The upper end of a robot's chest frame is still missing. It ties the two side plates together and carries the neck. Zero is the neck's axis at the frame's top; y points back, z up.

The side plates' inner faces are at x = ±59, with M3 holes at y = -38 and 52, z = -3. The frame runs from y = -52 to 67. At its back a panel is screwed on at x = ±33 and a cover at x = ±50, all M3 at z = -3. The neck servo is 35 square and stands with its rear face at z = 10; M2.5 threads on a 26 square, 6 deep. Behind it three leads come up, two of them held by M2.5 saddles that face back at x = ±9, y = 17.5, z = 6. Below, the plate that carries the electronics reaches to z = -7 at y = -26 to -20, and a circuit board behind it, at y = -14 to -12.4, to z = -10.

The servo turns a 0.45 kg head with up to 2 N m, and the shoulder drives rack the frame with 18 N m each. Indoors, 100 a year.

The edge screws decide the deck: M3 threads at half thickness need about 6 mm, and electronics 7 below the top allow no more. So it is a 6 mm plate, 118 x 119, threaded in its edges.

The servo stands 10 mm higher. I leave a solid pad 35 square under it rather than add a spacer, and its back face takes the two cable saddles. Long M2.5 screws come up through the pad from below, with 15 mm of grip and 5 mm of thread in the servo. Their heads stand 1.5 mm out of the deck, to z = -7.5: behind the electronics' plate, and 2.5 mm over the circuit board. A 20 mm bore lightens it.

Behind the pad a slot, 38 x 32, passes the leads. Windows at the sides and front take out more weight, and the rear field is thinned to 2.5 mm inside a 10 mm rim. The rim keeps its full height, where the screws tie the frame against racking.

It is milled from 6061-T6 from both faces; the edge threads are made in a jig.

CAD program (build123d, mm):

```python
"""Torso top. Its z = 0 is the deck's underside, 6 below the brief's zero; FRAME_TOP, NECK_Z and the z of PAD_ANCHOR are heights over the ground."""

from build123d import *

POCKET_CORNER = 6
CLEARANCE = {2: 2.2, 2.5: 2.9, 3: 3.4, 4: 4.5, 5: 5.5}
COUNTERBORE = {2.5: 5.2, 3: 6, 4: 8}
TAP_DEPTH = 8.3
SERVO_SIDE = 35
SERVO_LENGTH = 36
SERVO_MOUNT = 13
HORN_D = 20
HORN_PROUD = 5
BACK_SCREW_X = 50
NECK_SLOT = (38, 18, 50)  # behind the neck
FRAME_X, FRAME_TOP, FRAME_Y = 59, 764, (-52, 67)
DECK_T = 6
DECK_SCREW_Y = (-38, 52)
DECK_WINDOW, DECK_RIM, DECK_WEB = (32, 52, 46), 10, 2.5  # window: x from, to, and length
BOARD_PLATE_Y = -26
PANEL_SCREW_X = 33
NECK_Z = 815  # the yaw servo's horn
MOUNT_SCREW = (2.5, 5)
MOUNT_THREAD = 4.8
PAD_ANCHOR = (9, 770)  # behind the neck's pad: x, z
ADD, CUT = Mode.ADD, Mode.SUBTRACT
X, Y, Z = Vector(1, 0, 0), Vector(0, 1, 0), Vector(0, 0, 1)
BOTH = (1, -1)


def corners(x, y, z):
    return [(i * x, j * y, z) for i in BOTH for j in BOTH]


def slab(sketch, start, end, mode=ADD, on=Plane.XY):
    """Extrudes a sketch between two distances from a plane."""
    extrude(on.offset(min(start, end)) * sketch, amount=abs(end - start), dir=on.z_dir, mode=mode)


def disc(d, start, end, mode=ADD, at=((0, 0),), on=Plane.XY):
    with Locations(*[on.location * Pos(p[0], p[1], (start + end) / 2) for p in at]):
        Cylinder(d / 2, abs(end - start), mode=mode)


def block(xs, ys, zs, mode=ADD):
    with Locations((sum(xs) / 2, sum(ys) / 2, sum(zs) / 2)):
        Box(*(abs(b - a) for a, b in (xs, ys, zs)), mode=mode)


def pocket(us, vs, depths, radius=POCKET_CORNER, on=Plane.XY):
    with BuildSketch(mode=Mode.PRIVATE) as outline:
        with Locations((sum(us) / 2, sum(vs) / 2)):
            RectangleRounded(abs(us[1] - us[0]), abs(vs[1] - vs[0]), radius)
    slab(outline.sketch, *depths, CUT, on)


def across(width, middle=0):
    return middle - width / 2, middle + width / 2


def holes(points, way, d, depth, mouth=None):
    """Holes that start at the points and run along way; mouth is the diameter of a 90 degree chamfer."""
    foot = (Align.CENTER, Align.CENTER, Align.MIN)
    with Locations(*[Plane(p, z_dir=way).location for p in points]):
        Cylinder(d / 2, depth, align=foot, mode=CUT)
        if mouth:
            Cone(mouth / 2, d / 2, (mouth - d) / 2, align=foot, mode=CUT)


def tapped(points, way, m, depth=TAP_DEPTH):
    holes(points, way, m, depth)


def mount_holes(points, way, depth=MOUNT_THREAD):
    tapped(points, way, MOUNT_SCREW[0], depth)


def counterbored(points, way, m, depth, grip):
    holes(points, way, CLEARANCE[m], depth)
    holes(points, way, COUNTERBORE[m], depth - grip)


NECK_FOOT = NECK_Z - HORN_PROUD - SERVO_LENGTH


def deck(slot):
    """A plate across the frame from z = 0 up, with its cable slot and the threads in its edges."""
    block(across(2 * FRAME_X), FRAME_Y, (0, DECK_T))
    pocket(across(slot[0]), slot[1:], (0, DECK_T))
    for s in BOTH:
        pocket((s * DECK_WINDOW[0], s * DECK_WINDOW[1]), across(DECK_WINDOW[2]), (0, DECK_T))
        tapped([(s * FRAME_X, y, DECK_T / 2) for y in DECK_SCREW_Y], -s * X, 3)
    tapped([(i * PANEL_SCREW_X, FRAME_Y[1], DECK_T / 2) for i in BOTH], -Y, 3)


pad = NECK_FOOT - FRAME_TOP + DECK_T
with BuildPart() as top:
    deck(NECK_SLOT)
    block(across(SERVO_SIDE), across(SERVO_SIDE), (DECK_T, pad))
    disc(HORN_D, 0, pad, CUT)
    pocket(across(2 * (FRAME_X - DECK_RIM)), (SERVO_SIDE / 2 + DECK_RIM, FRAME_Y[1] - DECK_RIM), (0, DECK_T - DECK_WEB))
    pocket(across(2 * PANEL_SCREW_X), (FRAME_Y[0] + TAP_DEPTH, BOARD_PLATE_Y), (0, DECK_T))
    counterbored(corners(SERVO_MOUNT, SERVO_MOUNT, 0), Z, 2.5, pad, pad - 1)
    tapped([(i * BACK_SCREW_X, FRAME_Y[1], DECK_T / 2) for i in BOTH], -Y, 3)
    mount_holes([(i * PAD_ANCHOR[0], SERVO_SIDE / 2, PAD_ANCHOR[1] - FRAME_TOP + DECK_T) for i in BOTH], -Y)

result = top.part
```
